On each corner of a racing quadcopter, a guard must meet walls before the propeller does. This part is its lower tier and its mount: it is clamped under a motor whose foot has four M3 holes on a 16 mm circle at 45° to the arm, with motors on a 19 mm circle as a later option, and a central end screw that a key must reach while motor and guard are off the arm. Measured from the motor axis, it carries four posts, 5 mm in diameter with M2.5 threads, at radius 91 mm and at ±20.75° and ±62.25° from the arm's outward line. The propeller sweeps a radius of 63.4 mm above it and blows down through it. A bump puts 58 N inward on a rail whose middle is 31.6 mm above this part's own middle. Schools will stock it as a spare; 800 go into aircraft each year.

A cheap spare in the downwash should be flat, open and made without tooling, so I rout it from 1.6 mm woven glass-epoxy.

Four spokes run from a hub of about 15 mm radius to the four posts, and a rim 7 mm wide joins their ends. The inner spokes are 6 mm wide and the end ones 6.5. The bump's 58 N × 31.6 mm = 1.8 N·m bends them. Shared evenly, that is about 170 MPa against some 415. The spoke nearest the blow sees more, so this needs a test, and the spokes are where the guard should break first.

A brace arc at radius 41 mm ties the spokes together about a third of the way out. Everything between is open for air. Window corners have a radius of 1.6 mm.

Four short slots take either motor circle, and an 8 mm bore lets a key reach the end screw. The part is symmetrical about the arm's line, so one spare fits every corner.

The part in FreeCAD (millimetres):

```python
"""Guard plate."""

import math
import FreeCAD as App
import Part
from FreeCAD import Vector

PLATE_T = 1.6  # stock glass-epoxy sheet
GUARD_T = PLATE_T
M25_CLEAR = 2.7
M3_CLEAR = 3.2
SEAT_BORE = 8
MOTOR_CIRCLE, WIDE_MOTOR_CIRCLE = 16, 19  # the 16 x 16 and 19 x 19 M3 motor feet, measured between opposite holes
MOTOR_ANGLES = (45, 135, 225, 315)
GUARD_R = 91
GUARD_STEP = 41.5
RAIL_W = 7
SPOKE_W = 6
BRACE_R = 41
GUARD_HUB_R = 14
GUARD_CORNER_R = 1.6
GUARD_ANGLES = [GUARD_STEP * k for k in (-1.5, -0.5, 0.5, 1.5)]


def polar(radius, angle):
    return Vector(radius * math.cos(math.radians(angle)), radius * math.sin(math.radians(angle)), 0)


def beside(radius, angle, offset):
    """The point at a radius that lies offset to the left of the ray at angle."""
    return polar(radius, angle + math.degrees(math.asin(offset / radius)))


def line(start, end):
    return Part.LineSegment(start, end).toShape()


def arc(start, middle, end):
    return Part.Arc(start, middle, end).toShape()


def prism(edges):
    return Part.Face(Part.Wire(edges)).extrude(Vector(0, 0, GUARD_T))


def slot_between(start, end, width):
    along = (end - start).normalize() * (width / 2)
    side = Vector(-along.y, along.x, 0)
    return prism([
        line(start - side, end - side),
        arc(end - side, end + along, end + side),
        line(end + side, start + side),
        arc(start + side, start - along, start - side),
    ])


def motor_slots():
    """The bore for the end screw, and four slots that take either size of motor foot."""
    cutters = [Part.makeCylinder(SEAT_BORE / 2, GUARD_T)]
    for angle in MOTOR_ANGLES:
        cutters.append(slot_between(polar(MOTOR_CIRCLE / 2, angle), polar(WIDE_MOTOR_CIRCLE / 2, angle), M3_CLEAR))
    return cutters


def guard_sector():
    """The sector with its two edge rails and the hub."""
    first, last = GUARD_ANGLES[0], GUARD_ANGLES[-1]
    outer = GUARD_R + RAIL_W / 2
    first_end, last_end = polar(GUARD_R, first), polar(GUARD_R, last)
    first_side = first_end + polar(RAIL_W / 2, first - 90)
    last_side = last_end + polar(RAIL_W / 2, last + 90)
    first_hub = beside(GUARD_HUB_R, first, -RAIL_W / 2)
    last_hub = beside(GUARD_HUB_R, last, RAIL_W / 2)
    body = prism([
        arc(polar(outer, first), Vector(outer, 0, 0), polar(outer, last)),
        arc(polar(outer, last), last_end + polar(RAIL_W / 2, last + 45), last_side),
        line(last_side, last_hub),
        arc(last_hub, Vector(-GUARD_HUB_R, 0, 0), first_hub),
        line(first_hub, first_side),
        arc(first_side, first_end + polar(RAIL_W / 2, first - 45), polar(outer, first)),
    ])
    corners = [e for e in body.Edges
               if e.BoundBox.ZLength > GUARD_T / 2
               and abs(math.hypot(e.CenterOfMass.x, e.CenterOfMass.y) - GUARD_HUB_R) < 1e-3]
    return body.makeFillet(2 * GUARD_CORNER_R, corners)


def window(inner, outer, start, end, spoke, corner):
    """The opening between two radii and two spokes."""
    middle = (start + end) / 2
    a = beside(inner, start, spoke / 2)
    b = beside(outer, start, spoke / 2)
    c = beside(outer, end, -spoke / 2)
    d = beside(inner, end, -spoke / 2)
    body = prism([
        line(a, b),
        arc(b, polar(outer, middle), c),
        line(c, d),
        arc(d, polar(inner, middle), a),
    ])
    return body.makeFillet(corner, [e for e in body.Edges if e.BoundBox.ZLength > GUARD_T / 2])


cutters = []
for start, end in zip(GUARD_ANGLES, GUARD_ANGLES[1:]):
    for inner, outer in ((GUARD_HUB_R + 1.5, BRACE_R - SPOKE_W / 2), (BRACE_R + SPOKE_W / 2, GUARD_R - RAIL_W / 2)):
        cutters.append(window(inner, outer, start, end, SPOKE_W, GUARD_CORNER_R))
cutters += motor_slots()
for angle in GUARD_ANGLES:
    cutters.append(Part.makeCylinder(M25_CLEAR / 2, GUARD_T, polar(GUARD_R, angle)))

guard = guard_sector().cut(cutters)

result = guard
Part.show(result)
```
